This housing holds a belt drive on a robot's bending wrist; datum is the bend axis on its inner face, z up, depth outward, in mm. The wrist below has a 40 mm bore at z = -87, 6.5 deep, and M6 threads at (±27, -81) and (±27, -101); round the bend axis turns a steel journal with a 90 mm rim to depth 6, a bearing of 65 outside diameter at depths 7 to 14, and an X-ring of 2.62 section at depth 3. A cross shaft at z = -87 needs its 32 x 9 bearing at depths 5 to 14 and a 28 x 7 seal inside that, with grease on the inner side only; two 43 mm pulleys, a 15 mm belt pulling 150 N and an M4 idler at (11.3, -51.5) lie outside, under a bearing cover at depth 39 with M5 screws at (±42; 36, -32, -92). Splashes occur; 400 are made a year.

Bearing seats on two axes 87 mm apart must agree with each other, and the case is small. So I mill it from 6061-T6 plate, belt room and cross-shaft seats first.

The body is 104 by 167 mm and 39 deep. The belt room goes 25 mm down and leaves a 14 mm floor, which holds the bearings; 18 mm side walls take the cover's M5 threads. Two 5 mm dowel holes place the cover, because it carries the shafts' outer bearings.

A spigot 6 mm long fits the wrist's 40 mm bore with 0.06 mm of play and centres the cross shaft. Shaft seal and bearing sit in stepped bores behind each other.

Round the journal the bore is 90.4 mm, which leaves 0.2 mm all round. The X-ring's groove is 3 mm wide, and its floor lies 2.3 mm from the rim, so the ring is squeezed by 12 %. It keeps water from bearing and belt.

The model, in build123d:

```python
"""Side case. The origin lies on the bend axis, 49 mm inward of the inner face; y points outward, z up."""

import math
from dataclasses import dataclass
from build123d import *

PLAY = 0.06  # comes off every spigot and sliding seat
SNAP_GROOVE = (1.3, 0.6)
SEALS = {"Sleeve seal": (80, 100, 10), "L seal": (50, 68, 8), "U seal": (40, 55, 8), "Rear seal": (25, 35, 7), "Pinion seal": (20, 30, 7), "Pitch seal": (20, 28, 6), "Cross seal": (14, 28, 7)}
PITCH = {3: 0.5, 4: 0.7, 5: 0.8, 6: 1, 8: 1.25, 10: 1.5, 12: 1.75, 16: 2, 20: 2.5}
TAP_DRILL = {3: 2.5, 4: 3.3, 5: 4.2, 6: 5, 8: 6.8, 10: 8.5, 12: 10.2, 16: 14, 20: 17.5}
CLEAR = {3: 3.4, 4: 4.5, 5: 5.5, 6: 6.6, 8: 9, 10: 11, 12: 13.5, 16: 17.5, 20: 22}
ADD, CUT = Mode.ADD, Mode.SUBTRACT


def way(axis):
    return Vector(*[int(axis[0] + "1") * (axis[1] == k) for k in "XYZ"])


def point(axis, level, spot=(0, 0)):
    """The point at that level along the axis; a spot holds the two other coordinates, in the order x, y, z."""
    k = "XYZ".index(axis[-1])
    return Vector(*spot[:k], level, *spot[k:])


def on(axis, level, spot=(0, 0), turn=0):
    """A place whose z points along the axis."""
    return Plane(point(axis, level, spot), (0, 1, 0) if axis[1] == "X" else (1, 0, 0), way(axis)).location * Rot(0, 0, turn)


def four(u, v, centre=(0, 0)):
    return tuple((centre[0] + a * u, centre[1] + b * v) for a, b in ((1, 1), (-1, 1), (-1, -1), (1, -1)))


def outline(corners):
    """A sketch through corners (u, v) or (u, v, radius)."""
    ends, edges = [], []
    for k, c in enumerate(corners):
        a, p, b = (Vector(*q[:2]) for q in (corners[k - 1], c, corners[(k + 1) % len(corners)]))
        if len(c) < 3 or not c[2]:
            ends.append((p, p))
            continue
        back, ahead = (a - p).normalized(), (b - p).normalized()
        half = math.acos(back.dot(ahead)) / 2
        ends.append((p + back * (c[2] / math.tan(half)), p + ahead * (c[2] / math.tan(half))))
        edges.append(Edge.make_three_point_arc(ends[-1][0], p + (back + ahead).normalized() * (c[2] / math.sin(half) - c[2]), ends[-1][1]))
    edges += [Edge.make_line(a[1], b[0]) for a, b in zip(ends, ends[1:] + ends[:1]) if (a[1] - b[0]).length > 1e-6]
    return Face(Wire.combine(edges, 1e-5)[0])


def rect(u0, u1, v0, v1, r=0):
    return outline([(u0, v0, r), (u1, v0, r), (u1, v1, r), (u0, v1, r)])


def laid_at(sketch, axis, level):
    """The sketch moved to that level; its u and v become a spot's two coordinates."""
    return {"X": Plane.YZ.offset(level), "Y": Plane.XZ.offset(-level), "Z": Plane.XY.offset(level)}[axis[-1]] * sketch


def pad(sketch, axis, start, end, taper=0, mode=ADD):
    """Extrudes a sketch from one level to another; with taper it narrows on the way."""
    face, along = laid_at(sketch, axis, start), point(axis, end - start)
    face = face if face.normal_at().dot(along) > 0 else -face
    return extrude(face, along.length, dir=along.normalized(), taper=taper, mode=mode)


def spin(profile, axis="Z", spot=(0, 0), mode=ADD):
    """Revolves a half section of corners (radius, level)."""
    plane = {"X": Plane.YX, "Y": Plane.XY, "Z": Plane.XZ}[axis[-1]]
    return revolve(Pos(point(axis, 0, spot)) * (plane * outline(profile)), Axis(point(axis, 0, spot), point(axis, 1)), mode=mode)


def plug(profile, place):
    return Solid.revolve(Plane.XZ * outline(profile), 360, Axis.Z).moved(place)


@dataclass(frozen=True)
class Holes:
    """Drilled holes in the face that looks along axis. thread: tapped so deep; sink: a counterbore's diameter and depth; over: metal that stands above the face."""
    axis: str
    level: float
    spots: tuple
    d: float
    depth: float
    thread: float = 0
    through: bool = False
    sink: tuple = None
    ream: bool = False
    over: float = 0

    def solids(self):
        r = (TAP_DRILL[self.d] if self.thread else self.d) / 2
        steps = [(0, self.over), (self.sink[0] / 2, self.over), (self.sink[0] / 2, -self.sink[1]), (self.d / 2, -self.sink[1])] if self.sink else [(0, self.over), (self.d / 2, self.over)]
        if 0 < self.thread < self.depth:
            steps += [(self.d / 2, -self.thread), (r, -self.thread)]
        r = self.d / 2 if self.thread >= self.depth else r
        steps += [(r, -self.depth), (0, -self.depth - (0 if self.through else r * math.tan(math.radians(20))))]
        return [plug(steps, on(self.axis, self.level, s)) for s in self.spots]

    def threads(self, pitch=None):
        return [{"male": False, "d": self.d, "pitch": pitch or PITCH[self.d], "from": list(point(self.axis, self.level, s)), "to": list(point(self.axis, self.level, s) - way(self.axis) * self.thread)} for s in self.spots]


def tapped(axis, level, spots, size, thread, through=0, **more):
    return Holes(axis, level, tuple(spots), size, through or thread + 3 * PITCH[size], thread, bool(through), **more)


def clear(axis, level, spots, size, depth, **more):
    return Holes(axis, level, tuple(spots), CLEAR[size], depth, through=True, **more)


@dataclass(frozen=True)
class Seat:
    """A round recess from level, depth deep. cored: the hole that is there before; fit: finished to H7; lead: its chamfer; boss: what stays standing in its middle."""
    axis: str
    level: float
    spot: tuple
    d: float
    depth: float
    cored: float = 0
    fit: bool = False
    lead: float = 0
    boss: float = 0

    def solids(self):
        r, b, c = self.d / 2, self.boss / 2, self.lead
        if b:
            return [plug([(b - c, 0), (r, 0), (r, -self.depth), (b, -self.depth), *([(b, -c)] if c else [])], on(self.axis, self.level, self.spot))]
        return [plug([(0, 0), (r + c, 0), *([(r, -c)] if c else []), (r, -self.depth), (0, -self.depth)], on(self.axis, self.level, self.spot))]


@dataclass(frozen=True)
class Pocket:
    """A milled pocket with the outline of a sketch."""
    axis: str
    level: float
    sketch: Face
    depth: float

    def solids(self):
        return [Solid.extrude(laid_at(self.sketch, self.axis, self.level), way(self.axis) * -self.depth)]


@dataclass(frozen=True)
class Groove:
    """A ring's groove in a bore; its far flank lies at level. size: its width and depth."""
    axis: str
    level: float
    spot: tuple
    bore: float
    size: tuple = SNAP_GROOVE
    ring: str = "snap ring"

    def solids(self):
        r, width = self.bore / 2 + self.size[1], self.size[0]
        return [plug([(0, 0), (r, 0), (r, width), (0, width)], on(self.axis, self.level, self.spot))]


def machine(*features):
    for feature in features:
        add(feature.solids(), mode=CUT, clean=False)


HEAD_LEFT = 47
SIDE_IN = 49
SIDE_FLOOR = 63
SIDE_OUT = 88
BELT_PITCH, PULLEY_TEETH, BELT_LENGTH = 5, 24, 295
CROSS_Z = 0.5 - (BELT_LENGTH - BELT_PITCH * PULLEY_TEETH) / 2  # the idler takes up the millimetre of slack
IDLER_AT = (11.3, -50)
IDLER_THROW = 1.5
IDLER_SCREW = (IDLER_AT[0], IDLER_AT[1] - IDLER_THROW)
CROSS_AXIS = (0, CROSS_Z)
CROSS_PILOT = 40
SIDE_OUTLINE = [(-52, -117, 24), (52, -117, 24), (52, 50, 22), (-52, 50, 22)]
SIDE_SCREWS_W = four(27, 10, (0, CROSS_Z - 4))
COVER_SCREWS = tuple((s * 42, z) for z in (36, -32, -92) for s in (1, -1))
SHAFT_BEARING = (15, 32, 9)
SUPPORT_BEARING = (50, 65, 7)
JOURNAL_D, JOURNAL_T, SPIGOT_Y = 90, 8, SIDE_IN - 6
SUPPORT_Y, CROSS_SEAL_Y = HEAD_LEFT + JOURNAL_T + 1, SPIGOT_Y + 2
SIDE_CASE_OUTER = [Pocket("+Y", SIDE_OUT, rect(-34, 34, -111, 26, 11), SIDE_OUT - SIDE_FLOOR),
                   Holes("+Y", SIDE_FLOOR, (CROSS_AXIS,), 24, SIDE_FLOOR - SPIGOT_Y, through=True),
                   Seat("+Y", SIDE_FLOOR, CROSS_AXIS, *SHAFT_BEARING[1:], cored=24, fit=True, lead=0.4),
                   Seat("+Y", SIDE_FLOOR - SHAFT_BEARING[2], CROSS_AXIS, SEALS["Cross seal"][1], SIDE_FLOOR - SHAFT_BEARING[2] - CROSS_SEAL_Y, cored=24, fit=True),
                   clear("+Y", SIDE_FLOOR, SIDE_SCREWS_W, 6, SIDE_FLOOR - SIDE_IN, sink=(11, 6.5)),
                   tapped("+Y", SIDE_FLOOR, [IDLER_SCREW], 4, 8),
                   tapped("+Y", SIDE_OUT, COVER_SCREWS, 5, 16),
                   Holes("+Y", SIDE_OUT, ((42, 2), (-42, -62)), 5, 10, ream=True)]
X_RING_Y = SIDE_IN + 3
X_RING_GROOVE = (3, 2.3)
RIM_GAP = 0.2
SIDE_CASE_INNER = [Seat("-Y", SIDE_IN, (0, 0), JOURNAL_D + 2 * RIM_GAP, SUPPORT_Y - SIDE_IN, fit=True, lead=0.5),
                   Groove("-Y", X_RING_Y + X_RING_GROOVE[0] / 2, (0, 0), JOURNAL_D + 2 * RIM_GAP, (X_RING_GROOVE[0], X_RING_GROOVE[1] - RIM_GAP), "X-ring"),
                   Seat("-Y", SUPPORT_Y, (0, 0), SUPPORT_BEARING[1], SIDE_FLOOR - SUPPORT_Y + 0.5, fit=True, lead=0.5)]  # the support bearing's outer ring floats here

with BuildPart() as case:
    pad(outline(SIDE_OUTLINE), "Y", SIDE_IN, SIDE_OUT)
    s = (CROSS_PILOT - PLAY) / 2
    spin([(0, SPIGOT_Y), (s - 0.5, SPIGOT_Y), (s, SPIGOT_Y + 0.5), (s, SIDE_IN), (0, SIDE_IN)], "Y", CROSS_AXIS)
    machine(*SIDE_CASE_OUTER, *SIDE_CASE_INNER)

result = case.part
```
